The rear wall of an exhibit's body is 1 mm aluminium with a window 350 mm wide and 420 high. A cluster of dummy antennas is to stand back inside it, on a surface 60 mm behind the wall's inner face. Please design the recess.

From the window's centre, the cluster's two M6 bolts go through that surface at 55 mm to each side and 25 mm down. Cluster and support weigh 1.1 kg, with their centre of mass up to 70 mm in front of it. Visitors look in from below and from the side, and should see a dark niche, not the wiring behind. Inside the body 200 mm are free behind the wall, and 50 mm all round the window. Nothing of the recess's fixing should show outside. Two a year.

I fold one sheet into a hat: a flat back, two sides 60 mm deep, and two flanges that lie behind the wall and are bonded to it, so no screw shows. It is 1 mm 5052-H32, laser cut, folded five times and painted black like a shadow.

Inside, it is 351 mm wide, so its sides stand just behind the window's edges. The flanges run about 26 mm past the window, which gives a broad strip for the glue.

Only the bottom stays open. The sides are 460 mm high and overlap the window by 20 mm at each end. At the top that alone is too little: over the depth of 60 mm, any look upward steeper than atan(20 / 60) = 18 degrees would pass over the back's edge and find the wiring. A taller sheet won't do, for the 50 mm free above the window would hide it only up to 40 degrees. So the back has a flap at its top edge, 348 mm wide and 59 mm deep, folded forward to 1 mm from the wall. This fifth fold starts level with the sides' ends, so it needs no corner seam and no relief cuts, and leaves only slits of under 2 mm beside it. The gap at the bottom can't be seen from below.

Two 6.6 mm holes in the back take the cluster's bolts. It weighs only 11 N, and its support spreads that over the thin sheet.

The part in CadQuery (millimetres):

```python
"""Feed bay."""

import cadquery as cq

WALL_T = 1
WINDOW_W, WINDOW_H, WINDOW_Z, BAY_DEPTH = 350, 420, -40, 60
CLEAR = {3: 3.4, 4: 4.5, 5: 5.5, 6: 6.6, 8: 9, 10: 11}
BAY_FEED_Z = -90
FEED_BOLTS = (55, 25)
BAY_SIDE = [
    (WINDOW_W / 2 + 0.5, -BAY_DEPTH),
    (WINDOW_W / 2 + 0.5, 0),
    (WINDOW_W / 2 + 26, 0),
    (WINDOW_W / 2 + 26, -WALL_T),
    (WINDOW_W / 2 + 0.5 + WALL_T, -WALL_T),
    (WINDOW_W / 2 + 0.5 + WALL_T, -BAY_DEPTH - WALL_T),
]
FLAP_W = 348  # within the flat of the back
FLAP_TOP = WINDOW_H / 2 + 22  # its bend starts level with the sides' ends


def bends(body, *levels):
    """The upright edges at the given y, without those at the flanges' free ends."""
    return body.edges("|Z").filter(
        lambda e: abs(e.Center().x) < WINDOW_W / 2 + 20
        and any(abs(e.Center().y - y) < 0.01 for y in levels)
    )


bay = (
    cq.Workplane("XY")
    .polyline(BAY_SIDE + [(-x, y) for x, y in reversed(BAY_SIDE)])
    .close()
    .extrude(WINDOW_H / 2 + 20, both=True)
)
bay = bends(bay, -WALL_T, -BAY_DEPTH).fillet(WALL_T)
bay = bends(bay, 0, -BAY_DEPTH - WALL_T).fillet(2 * WALL_T)

# hides the wiring from below
flap = (
    cq.Workplane("YZ")
    .polyline([
        (-BAY_DEPTH - WALL_T, WINDOW_H / 2),
        (-BAY_DEPTH - WALL_T, FLAP_TOP),
        (-1, FLAP_TOP),
        (-1, FLAP_TOP - WALL_T),
        (-BAY_DEPTH, FLAP_TOP - WALL_T),
        (-BAY_DEPTH, WINDOW_H / 2),
    ])
    .close()
    .extrude(FLAP_W / 2, both=True)
    .edges(cq.selectors.NearestToPointSelector((0, -BAY_DEPTH, FLAP_TOP - WALL_T)))
    .fillet(WALL_T)
    .edges(cq.selectors.NearestToPointSelector((0, -BAY_DEPTH - WALL_T, FLAP_TOP)))
    .fillet(2 * WALL_T)
)

bolts = (
    cq.Workplane("XZ", origin=(0, -BAY_DEPTH, BAY_FEED_Z + FEED_BOLTS[1] - WINDOW_Z))
    .pushPoints([(k * FEED_BOLTS[0], 0) for k in (-1, 1)])
    .circle(CLEAR[6] / 2)
    .extrude(WALL_T)
)

result = bay.union(flap).cut(bolts)
```
